One short leg carries the rear end of a drone launcher and passes its recoil into the ground. Its upper end sits in a block with a 25.2 mm bore, 52 mm deep, and a 5 mm dowel crosses that bore 26 mm from its floor. Along the leg's axis, 269.2 mm from the same floor, lies the top of a 4 mm steel foot plate, at 40° to the axis and parallel to the dowel. The plate has a 6.6 mm hole on the axis, and leg and plate are never separated. Recoil bends the leg with 160 N·m where it leaves the block. It lives in wet grass, and 60 are needed each year.

Because the foot is steel and stays on for good, I weld the leg to it, and that makes the leg weldable steel too: S355 tube, 25 mm across.

Bending sets the wall. With 4 mm the section modulus is 1,206 mm³, so 160 N·m gives 133 MPa, a factor of 2.7 on yield. A 2 mm wall would reach 208 MPa, with a weld at the other end and knocks in the field still to come.

The saw cuts the lower end at a mitre, so the tube stands on the plate at 40° with an even gap for the weld. That end stays open over the plate's hole, which vents the tube during welding and drains it later. A 5.1 mm cross hole, 26 mm from the square end, takes the dowel. Zinc flake goes on after welding, so the seam is covered as well.

The part in build123d (millimetres):

```python
"""Rear leg. Mitred to stand on the foot. The recoil bends it with 160 N m at the tail block, 133 MPa."""

import math
from build123d import *

ELEVATION, REAR_HEIGHT = 10, 230
SOCKET_BOLT_HOLE = 5.1
LEG_D = 25
REAR_LEG_WALL = 4
REAR_FOOT = (64, 230, 4)
STRUT_MOUTH, STRUT_ANGLE, STRUT_DEPTH = (72, -75), 30, 52
CUT = Mode.SUBTRACT
X = Vector(1, 0, 0)
Y = Vector(0, 1, 0)


def sin(degrees):
    return math.sin(math.radians(degrees))


def cos(degrees):
    return math.cos(math.radians(degrees))


def rod(start, way, d, length, mode=Mode.ADD, at=Location()):
    """A cylinder from start along way."""
    add(at * Solid.make_cylinder(d / 2, length, Plane(start, z_dir=way)), mode=mode)


def bore(start, way, d, length, at=Location()):
    rod(start, way, d, length, CUT, at)


def facing(point, way, across=None):
    """The place whose z points along way."""
    return Location(Plane(point, x_dir=across, z_dir=way))


def tube(d, wall, length):
    with BuildPart() as part:
        with BuildSketch():
            Circle(d / 2)
            if wall:
                Circle(d / 2 - wall, mode=CUT)
        extrude(amount=length)
    return part.part


LAUNCHER = Pos(0, 0, REAR_HEIGHT) * Rot(0, 0, 90) * Rot(0, ELEVATION, 0)
STRUT = facing((STRUT_MOUTH[0], 0, STRUT_MOUTH[1]), (cos(STRUT_ANGLE), 0, -sin(STRUT_ANGLE)), Y) * Pos(0, 0, -STRUT_DEPTH)
STRUT_SLOPE = STRUT_ANGLE + ELEVATION
STRUT_LENGTH = ((LAUNCHER * STRUT).position.Z - REAR_FOOT[2]) / sin(STRUT_SLOPE)
REAR_FOOT_AT = Pos((STRUT * Pos(0, 0, STRUT_LENGTH)).position) * Rot(0, -ELEVATION, 0)


def make_strut(d, wall, length, depth):
    """The leg's tube, still square at both ends, drilled for the dowel in its block."""
    with BuildPart() as strut:
        add(tube(d, wall, length))
        bore((-d, 0, depth / 2), X, SOCKET_BOLT_HOLE, 2 * d)
    return strut.part


with BuildPart() as leg:
    add(make_strut(LEG_D, REAR_LEG_WALL, STRUT_LENGTH + LEG_D, STRUT_DEPTH))
    split(bisect_by=Plane(STRUT.inverse() * REAR_FOOT_AT))

result = leg.part
```
